Two thrust bearings sit in the end cap of a screw-driven cylinder. One part must clamp their outer rings and also centre the cylinder in its mounting plate. z = 0 is the cap's outer face, with z into the cap.

- Cap: thread M38 x 1, 8.5 deep
- Bearing: 35 mm outside, face at z = 11; only the outer ring may be touched, and the inner ring reaches 21.4 mm diameter
- Locknut on the screw, 25 mm diameter, from z = 5 to 11, turns at 3,000 rpm
- Plate: lies on the cap's face, with a 60 mm bore 8.5 deep
- A pulley turns from z = -10 outward
- Clamp and thrust together: 10 kN
- Must be tightened and undone from outside, before the plate is on
- 2,000 a year

Clamping and centring both need concentric diameters, so I turn thread, nose, collar and bore in one chucking. Free-cutting steel suits that, and zinc protects it.

The nose is 34.6 mm across with a 29 mm bore. It presses on the outer ring only and clears the locknut by 2 mm all round. About six turns of thread engage. Over roughly π × 37 × 6 × 0.75 = 520 mm², 10 kN shears them with 19 MPa.

The collar is 59.9 mm across and 7 long, 0.1 mm under the plate's bore. It stays 1 mm off the cap, so the nose always reaches the bearing before the collar can bottom. It ends at z = -8, 2 mm short of the pulley. Six radial 4 mm holes in its rim take a pin spanner.

The part in CadQuery (millimetres):

```python
"""Bearing retainer. Clamps the outer rings of the thrust bearings; its collar is the spigot that centres the cylinder."""

import math
import cadquery as cq

THRUST = (15, 35, 11)
THRUST_Y = 11
RETAINER_THREAD, RETAINER_PITCH, RETAINER_THREAD_L = 38, 1, 8.5  # a ring nut of six turns, which 10 kN of clamp and thrust shear with 19 MPa
INPUT_SPIGOT_D, INPUT_SPIGOT_L, INPUT_PLAY, RETAINER_GAP = 60, 7, 0.1, 1
RETAINER_BORE, PIN_HOLE_D, PIN_HOLE_L, PIN_HOLES = 29, 4, 6, 6


def chamfered(rows):
    """The (diameter, z) corners of a turned outline, with its chamfers cut."""
    points = []
    for k, (d, z, *chamfer_size) in enumerate(rows):
        if not any(chamfer_size):
            points.append((d, z))
            continue
        for other in (rows[k - 1], rows[(k + 1) % len(rows)]):
            part = chamfer_size[0] / math.hypot((other[0] - d) / 2, other[1] - z)
            points.append((d + (other[0] - d) * part, z + (other[1] - z) * part))
    return points


def turned(rows):
    """A turned outline revolved about z."""
    points = [(d / 2, z) for d, z in chamfered(rows)]
    return cq.Workplane("XZ").polyline(points).close().revolve(360, (0, 0, 0), (0, 1, 0))


RETAINER_BACK = -RETAINER_GAP - INPUT_SPIGOT_L
RETAINER_RELIEF = (36.4, -RETAINER_GAP, 2 * RETAINER_PITCH - RETAINER_GAP)  # diameter, from, to
RETAINER_THREAD_END = RETAINER_THREAD_L - 0.5
RETAINER_OUTSIDE = [(RETAINER_BORE, THRUST_Y), (THRUST[1] - 0.4, THRUST_Y, 0.3), (THRUST[1] - 0.4, RETAINER_THREAD_END), (RETAINER_THREAD, RETAINER_THREAD_END, 0.7), (RETAINER_THREAD, -RETAINER_GAP),
                    (INPUT_SPIGOT_D - INPUT_PLAY, -RETAINER_GAP, 0.5), (INPUT_SPIGOT_D - INPUT_PLAY, RETAINER_BACK, 0.8), (RETAINER_BORE, RETAINER_BACK)]


def relief(d, z0, z1):
    """A groove down to diameter d, to cut."""
    outside = d + 8
    return turned([(d, z0), (outside, z0), (outside, z1), (d, z1)])


retainer = turned(RETAINER_OUTSIDE).cut(relief(*RETAINER_RELIEF))

# for a pin spanner
pin_hole = (
    cq.Workplane("YZ", origin=(INPUT_SPIGOT_D / 2 - PIN_HOLE_L, 0, RETAINER_BACK + INPUT_SPIGOT_L / 2))
    .circle(PIN_HOLE_D / 2)
    .extrude(2 * PIN_HOLE_L)
)
for k in range(PIN_HOLES):
    retainer = retainer.cut(pin_hole.rotate((0, 0, 0), (0, 0, 1), k * 360 / PIN_HOLES))

result = retainer
```
